- Clamp that slides and turns on an upright rod and carries a horizontal arm with a temperature probe.
- Upright: 8 mm, smooth stainless steel. Arm: 6 mm, the same, passing beside the upright at right angles, with its axis no more than 12 mm away.
- Each rod is locked separately by an M4 thumbscrew with 9 mm of free thread under its knob.
- Hand-tightened to 0.45 N m, a screw presses with about 560 N. The clamp must then hold 10 N along the upright and 8 N along the arm, without scoring them.
- Loosened, both rods slide freely.
- Used over warm, wet beakers and wiped with 70% ethanol.
- 4,000 a year.

Phenolic is hard, bears warmth and ethanol, and slides on steel without scoring it. Steel screws pressing on the rods directly would mark them, which the brief forbids: a flat screw end meets a round rod on a line about 3 mm long, where 560 N peaks at about 1,300 MPa on the upright and 1,500 MPa on the arm, and stainless bar begins to dent at 400 to 700 MPa. So the thumbscrews' designer is asked for brass M4 screws with the same 9 mm of free thread. Brass is softer than the bar, so their ends give way first. Tightening to 0.45 N m stresses them to about 150 MPa, and brass screws yield at 250 MPa or more. The rods are still to be tested for marks. Threads in phenolic would wear, so each screw turns in an M4 steel nut moulded in.

The body is a cylinder 19 mm across and 32 mm long. The bores are 8.2 and 6.2 mm, 9 mm apart, which leaves a web of only about 1.7 mm where they cross. Only the 1.2 mm skins between nuts and bores are thinner, and the screws don't load those. That is the price of a small head.

The upright's bore is drafted one way only, from 8.2 to 8.6 mm. Draft from both ends would leave a waist for the rod to rock on; this way it lies along the whole far wall.

Each end face is 8 mm from its rod, so a screw with 9 mm of thread locks before its knob touches. The nuts sit behind 3.4 mm of wall. A force of 560 N on about 26 mm² is 21 MPa, which phenolic takes well in compression.

The part in CadQuery (millimetres):

```python
"""Boss head."""

import math

import cadquery as cq

CLEAR = {3: 3.4, 4: 4.5, 6: 6.6}  # clearance holes by thread
NUT_H = {3: 2.4, 4: 3.2}  # ISO 4032
DRAFT = 0.6
ROD_D = 8
HEAD_D = 19
HEAD_FRONT = -12
HEAD_BACK = 20
HEAD_WALL = 3.4
BORE_PLAY = 0.2
ROD_BORE = ROD_D + BORE_PLAY
NUT_SEATS = [
    cq.Plane(origin=(0, y, 0), xDir=(1, 0, 0), normal=(0, inward, 0))
    for y, inward in ((HEAD_FRONT + HEAD_WALL, 1), (HEAD_BACK - HEAD_WALL, -1))
]  # moulded-in nuts
ARM_OFFSET = 9
ARM_D = 6

head = (
    cq.Workplane("XZ", origin=(0, HEAD_FRONT, 0))
    .circle(HEAD_D / 2)
    .extrude(HEAD_FRONT - HEAD_BACK)
)

# drafted one way, so that the rod bears along the whole bore
# ROD_BORE is the diameter at the top of the head; the cone runs past it at both ends
spread = HEAD_D * math.tan(math.radians(DRAFT))
rod_bore = cq.Solid.makeCone(
    ROD_BORE / 2 - spread / 2,
    ROD_BORE / 2 + 1.5 * spread,
    2 * HEAD_D,
    cq.Vector(0, 0, HEAD_D),
    cq.Vector(0, 0, -1),
)
head = head.cut(cq.Workplane(obj=rod_bore))

arm_bore = (
    cq.Workplane("ZY", origin=(HEAD_D, ARM_OFFSET, 0))
    .circle((ARM_D + BORE_PLAY) / 2)
    .extrude(2 * HEAD_D)
)
head = head.cut(arm_bore)

for seat in NUT_SEATS:
    nut = cq.Workplane(seat).polygon(6, 7, circumscribed=True).extrude(NUT_H[4])
    clearance = cq.Workplane(seat).circle(CLEAR[4] / 2).extrude(-HEAD_WALL)
    screw = cq.Workplane(seat).circle(2).extrude(2 * NUT_H[4])  # M4, for a brass screw
    head = head.cut(nut).cut(clearance).cut(screw)

result = head
```
